Base plate of a floating brush deck built round a driven wheel. Origin under the wheel's centre, x forward, z from the floor.

- Three brush gearmotors stand on it at (305, 0) and (155, ±240). Each has a 50 mm spigot and four M8 threads on 54 mm radius at 45°. Their 270 mm brushes and hubs reach z 52.
- A curved bumper carrier meets its front edge: inner radius 306 about (140, 0), ±67°.
- Two uprights stand on it at y ±91 to ±99, x 98 to 228.
- Water fittings with M12 threads: (205, 0) and (205, ±150).
- The wheel is 220 mm across and 70 wide, axle at z 110. Its housings are up to 150 mm across within y ±134, then 65 mm across out to −167.
- The deck rises 70 mm and sinks 12.
- Nothing beyond y ±400.
- Deck mass 45 kg; always wet with detergent. 300 a year.

The plate stands in the spray of three brushes, so it is stainless 304; coated mild steel would rust from the first chip. It is 6 mm thick, laser-cut flat and then welded into the deck. Its underside at z 56 clears the hubs by 4 mm.

The front edge follows the 306 mm radius, so the bumper carrier can be welded along it. At the sides it runs to y ±385, 10 mm past the brushes.

The rear is cut out round the wheel. Because the deck rises past axle height, I clear the full diameters: the edge is at x 132 ahead of the tyre, which reaches 110, and at x 82 beside the housings, which reach 75. Beyond y ±190 the plate runs back to x 38 and covers most of each side brush.

Each motor gets a 50.4 mm hole for its spigot and four 9 mm holes. The three M12 threads are cut straight into the plate, enough for light plastic fittings.

CAD program (build123d, mm):

```python
"""Brush pan, drawn with its underside at z 0; in the deck this face is at z 56 from the floor."""

import math
from build123d import *

GUARD_X = 140


def sin(a):
    return math.sin(math.radians(a))


def cos(a):
    return math.cos(math.radians(a))


def polar(r, a, about=(0, 0)):
    return about[0] + r * cos(a), about[1] + r * sin(a)


def ring(r, count, start=0, about=(0, 0)):
    return [polar(r, start + 360 * k / count, about) for k in range(count)]


def both(points):
    """The points and their mirror images across y = 0."""
    return [(x, s * y) for x, y in points for s in (1, -1)]


def outline(points):
    """A sketch through the points; a third number rounds that corner."""
    with BuildSketch() as sketch:
        turn = sum(a[0] * b[1] - a[1] * b[0] for a, b in zip(points, [*points[1:], points[0]]))
        Polygon(*[p[:2] for p in (points if turn > 0 else points[::-1])], align=None)
        for p in points:
            if len(p) > 2:
                fillet(sketch.vertices().sort_by_distance((p[0], p[1], 0))[0], p[2])
    return sketch.sketch


PAN_T = 6
PAN_Y = 385
FRONT_BRUSH = (305, 0)
SIDE_BRUSH = (155, 240)
BRUSHES = [FRONT_BRUSH, *both([SIDE_BRUSH])]
GEARBOX_SCREWS = ring(54, 4, 45)
BUMPER_R = 306
BUMPER_ARC = (56, 67)
MANIFOLD_AT = (205, 0)
NOZZLES = both([(205, 150)])


def shifted(points, about):
    return [(x + about[0], y + about[1]) for x, y in points]


def pierce(points, d):
    """Holes in the sketch that is being drawn."""
    with Locations(*points):
        Circle(d / 2, mode=Mode.SUBTRACT)


arc = [polar(BUMPER_R, s * (BUMPER_ARC[1] + 1), (GUARD_X, 0)) for s in (1, -1)]
half = [arc[0], (250, PAN_Y, 15), (38, PAN_Y), (38, 190, 10), (82, 152, 10), (82, 78, 8), (132, 72, 15)]
with BuildPart() as pan:
    with BuildSketch():
        add(outline(half + [(p[0], -p[1], *p[2:]) for p in half[::-1]]))
        with BuildLine():
            ThreePointArc(arc[0], (GUARD_X + BUMPER_R, 0), arc[1])
            Line(arc[1], arc[0])
        make_face()
        pierce(BRUSHES, 50.4)
        pierce([p for centre in BRUSHES for p in shifted(GEARBOX_SCREWS, centre)], 9)
        pierce([MANIFOLD_AT, *NOZZLES], 12)
    extrude(amount=PAN_T)

result = pan.part
```
